- Sits in the mouth of a rail's middle member. It leads the returning inner member in, catches that member's latch at full travel and parks a ball cage.
- Datum: x from the shut rail's front, y from its centreline, z from its back.
- Middle member: front edge x 4; web top z 5.7 within y ±7, sloping at 45° to 2.85 from y ±11.3; legs at y ±15.6, closing to ±15.2 at z 10.7. Holes: 4.5 mm at (9.5, 0), and a rivet at (17.5, 3.6) with a shoulder 4.5 × 1.2.
- Inner member: legs at y 10.4 to 12.4 each side, from z 5.75 up; web at z 11.5; screw heads within y ±4, down to z 8.4. Its flange pushes back from x 1.2.
- Latch notch: x 8.5 to 15, open towards +y from y 6.7, z 8.2 to 11.2; rear wall leans 12°. Pull: 250 N.
- Cage: front edge x 24.5, z 6.0 to 6.5; neck 5.6 wide to x 34.8, then an 8 mm hole.
- 60,000 a year.

Ramps, a post and spring prongs in one small piece point to a moulding, and the 250 N pull to PA6-GF30. Everything is drawn along z, and the taller walls have 0.5 to 1 degree of draft.

The base, the plate and two side guides close in on the inner member's legs from a wider mouth, so a chassis offered up a little off line still enters. The plate reaches forward to x 1.2, where the flange pushes it.

The post is 6 mm long and stands at y 7.1 to 9.4, outside the screw heads. Its rear face leans 12.5 degrees, half a degree more than the notch's wall, and so, draft aside, lies flat on it to within 0.02 mm. A gusset supports it on the side that the pull puts in tension. A 4.3 mm peg shares the pull with the rivet; alone it would see 250 / 14.5 = 17 MPa in shear.

Two prongs, 1.4 mm wide, carry barbs 11.2 mm from the block. Each flexes by 0.6 mm through the cage's neck, a strain of 1.5 × 1.4 × 0.6 / 11.2² = 1%.

CAD program (FreeCAD, mm):

```python
"""Guide block."""

import FreeCAD as App
import Part
from FreeCAD import Vector
from math import atan2, degrees, radians, sin, tan

HEIGHT = 45
DEPTH = 12.7
T, R = 1.2, 1.2  # strip and inside bend radius of the three members
DRAFT = 1
BALL = 4.5  # graded to the gauged raceways
RACE = 0.52 * BALL
LEAN = 24
SIN = sin(radians(LEAN))
CORNER = R + T + RACE  # from a raceway's centre to that of the web's corner
INNER_BALL_Z = DEPTH - R - T - CORNER * SIN
OUTER_BALL_Z = INNER_BALL_Z - (2 * RACE + T) * SIN
MIDDLE_X = 4
MIDDLE_Z = OUTER_BALL_Z - CORNER * SIN - R - T
RIB_Z = 4.5
RIB_TOP = RIB_Z + T
RAMP = 45
BLOCK_END, BLOCK_Z = 24, MIDDLE_Z + T
BLOCK_Y, BLOCK_FLOOR, BLOCK_RIB_Y, BLOCK_NECK = 15, 5.4, 8.2, 0.7
PLATE_T, PLATE_Y, PLATE_NOSE, PLATE_LEAD_X = 1.2, 9.5, 6.5, 12
PLATE_TOP = RIB_TOP + PLATE_T
GUIDE_Y, GUIDE_TOP, LEAD_X, MOUTH_Y, MOUTH_Z, MOUTH_GAP = 12.65, 10.5, 9, 14.1, 3.5, 11.2
POST_L, POST_Y, POST_TOP, POST_FRONT, GUSSET_L, GUSSET_H = 6, 7.1, 11.1, 1.5, 7, 1
POST_END = LEAD_X + POST_L
BLOCK_RIVET, PEG_X, PEG_D = (17.5, 3.6), 9.5, 4.3  # rivet and peg share the pull on the post
PRONG_L, PRONG_Y, PRONG_W, BARB_H, BARB_BACK, BARB_NOSE = 11.2, 2.6, 1.4, 0.8, 0.6, 3  # two prongs keep the cage at the mouth while the chassis is out
SHOULDER_D = 4.5
PIVOT_PLAY = 0.1
CATCH_LEAN = 12


def outline(points):
    """The closed polygon through the points."""
    return Part.makePolygon(points + points[:1])


def prism(points, direction):
    return Part.Face(outline(points)).extrude(direction)


def inset(points, distance):
    """The corners of a convex, counterclockwise outline, moved in by distance."""
    corners = []
    for before, point, after in zip(points[-1:] + points[:-1], points, points[1:] + points[:1]):
        u = (point - before).normalize()
        v = (after - point).normalize()
        corners.append(point + Vector(0, 0, 1).cross(u + v) * (distance / (1 + u.dot(v))))
    return corners


def tapered(points, z, top):
    """A convex, counterclockwise outline at z, drawn up to top with DRAFT."""
    base = [Vector(x, y, z) for x, y in points]
    rise = top - z
    upper = [p + Vector(0, 0, rise) for p in inset(base, rise * tan(radians(DRAFT)))]
    return Part.makeLoft([outline(base), outline(upper)], True, True)


def mirrored(shape):
    """The shape's twin on the -y side."""
    return shape.mirror(Vector(0, 0, 0), Vector(0, 1, 0))


def trapezoid(x, z, half_width, height):
    """A section across the block, on its base at z, with sides that slope at RAMP."""
    top = half_width - height / tan(radians(RAMP))
    return Part.Face(outline([
        Vector(x, -half_width, z), Vector(x, half_width, z),
        Vector(x, top, z + height), Vector(x, -top, z + height),
    ]))


def rib_section():
    """The room that the guide block leaves for the middle member's raised web."""
    rise = RIB_Z - MIDDLE_Z
    return trapezoid(0, BLOCK_Z, BLOCK_RIB_Y + rise, rise)


def symmetric(points):
    """The outline whose half on the +y side is given."""
    return points + [(x, -y) for x, y in reversed(points)]


barb_x = BLOCK_END + PRONG_L

# base, under the inner member's legs, with a ramp at the mouth
block = tapered(symmetric([(BLOCK_END, BLOCK_Y), (MIDDLE_X, BLOCK_Y)]), BLOCK_Z, BLOCK_FLOOR)

# notch at the mouth: its walls lean back by the draft, around a conical corner
up = Vector(0, 0, BLOCK_FLOOR - BLOCK_Z)
draft = up.z * tan(radians(DRAFT))
middle = Vector(LEAD_X, 0, BLOCK_Z)
corner = Vector(LEAD_X, MOUTH_GAP + MOUTH_Z - BLOCK_FLOOR, BLOCK_Z)
flare = Vector(MIDDLE_X - LEAD_X, BLOCK_FLOOR - MOUTH_Z, 0) * 2  # runs out past the mouth
normal = Vector(flare.y, -flare.x, 0).normalize()
notch = prism([middle, corner, corner + flare, middle + Vector(flare.x, 0, 0)], up).multiFuse([
    prism([middle, middle + up + Vector(draft, 0, 0), middle + up], corner - middle),
    prism([corner, corner + up + normal * draft, corner + up], flare),
    Part.makeCone(0, draft, up.z, corner, Vector(0, 0, 1), degrees(atan2(normal.y, normal.x))),
])
block = block.cut(notch).cut(mirrored(notch))

ramp = prism(
    [Vector(MIDDLE_X, -HEIGHT / 2, MOUTH_Z), Vector(LEAD_X, -HEIGHT / 2, BLOCK_FLOOR),
     Vector(MIDDLE_X, -HEIGHT / 2, BLOCK_FLOOR)],
    Vector(0, HEIGHT, 0),
)
block = block.cut(ramp)

# plate, which reaches forward to the inner member's flange
plate = tapered(
    symmetric([(BLOCK_END, PLATE_Y), (PLATE_LEAD_X, PLATE_Y), (T, PLATE_NOSE)]),
    BLOCK_Z, PLATE_TOP,
)

# necks over the slopes of the raised web
necks = trapezoid(
    LEAD_X + 1, BLOCK_FLOOR, PLATE_Y + BLOCK_NECK, PLATE_TOP - BLOCK_FLOOR
).extrude(Vector(BLOCK_END - LEAD_X - 1.5, 0, 0))

# guides, in the raceways
guide = tapered(
    [(MIDDLE_X, MOUTH_Y), (LEAD_X, GUIDE_Y), (BLOCK_END, GUIDE_Y), (BLOCK_END, BLOCK_Y), (MIDDLE_X, BLOCK_Y)],
    BLOCK_Z, GUIDE_TOP,
)
block = block.fuse(plate).fuse(necks).fuse(guide).fuse(mirrored(guide))
block = block.cut(rib_section().extrude(Vector(BLOCK_END, 0, 0)))

# prongs
prong = prism(
    [Vector(barb_x + x, PRONG_Y + y, RIB_TOP) for x, y in [
        (-PRONG_L - 1, 0), (-PRONG_L - 1, -PRONG_W), (BARB_NOSE, -PRONG_W), (BARB_NOSE, -0.3),
        (BARB_BACK + 0.3, BARB_H), (BARB_BACK, BARB_H), (0, 0)]],
    Vector(0, 0, PLATE_T),
)

# clear of the chassis screws' heads; its rear face lies flat on the notch's wall
lean = (PLATE_Y - POST_Y) * tan(radians(CATCH_LEAN))


def rounded(before, point, after, radius):
    """Start, middle and end of the arc that rounds a corner."""
    u = (before - point).normalize()
    v = (after - point).normalize()
    half = u.getAngle(v) / 2
    setback = radius / tan(half)
    bisector = (u + v).normalize()
    return point + u * setback, point + bisector * (radius / sin(half) - radius), point + v * setback


def post_section(z):
    """The post's outline at z, with its two inner corners rounded."""
    distance = (z - PLATE_TOP) * tan(radians(DRAFT / 2))
    a, b, c, d, e = inset(
        [Vector(LEAD_X, POST_Y, z), Vector(POST_END, POST_Y, z), Vector(POST_END + lean, PLATE_Y - 0.1, z),
         Vector(PLATE_LEAD_X, PLATE_Y - 0.1, z), Vector(LEAD_X, POST_Y + POST_FRONT, z)],
        distance,
    )
    front = rounded(e, a, b, 0.4 - distance)
    rear = rounded(a, b, c, 0.4 - distance)
    return Part.Wire([
        Part.Arc(*front).toShape(),
        Part.LineSegment(front[2], rear[0]).toShape(),
        Part.Arc(*rear).toShape(),
    ] + Part.makePolygon([rear[2], c, d, e, front[0]]).Edges)


post = Part.makeLoft([post_section(PLATE_TOP), post_section(POST_TOP)], True, True)
gusset_y = (POST_Y + PLATE_Y) / 2 - POST_FRONT / 2
gusset = prism(
    [Vector(POST_END + x, gusset_y, PLATE_TOP + z)
     for x, z in [(-1, 0), (GUSSET_L, 0), (0, GUSSET_H), (-1, GUSSET_H)]],
    Vector(0, POST_FRONT, 0),
)

peg_l = T - PIVOT_PLAY
peg = Part.makeCylinder(PEG_D / 2, peg_l, Vector(PEG_X, 0, RIB_TOP - peg_l))
rivet_hole = Part.makeCylinder(SHOULDER_D / 2 + PIVOT_PLAY, POST_TOP, Vector(*BLOCK_RIVET, 0))

result = block.fuse(prong).fuse(mirrored(prong)).fuse(post).fuse(gusset).fuse(peg)
result = result.cut(rivet_hole).removeSplitter()
Part.show(result)
```
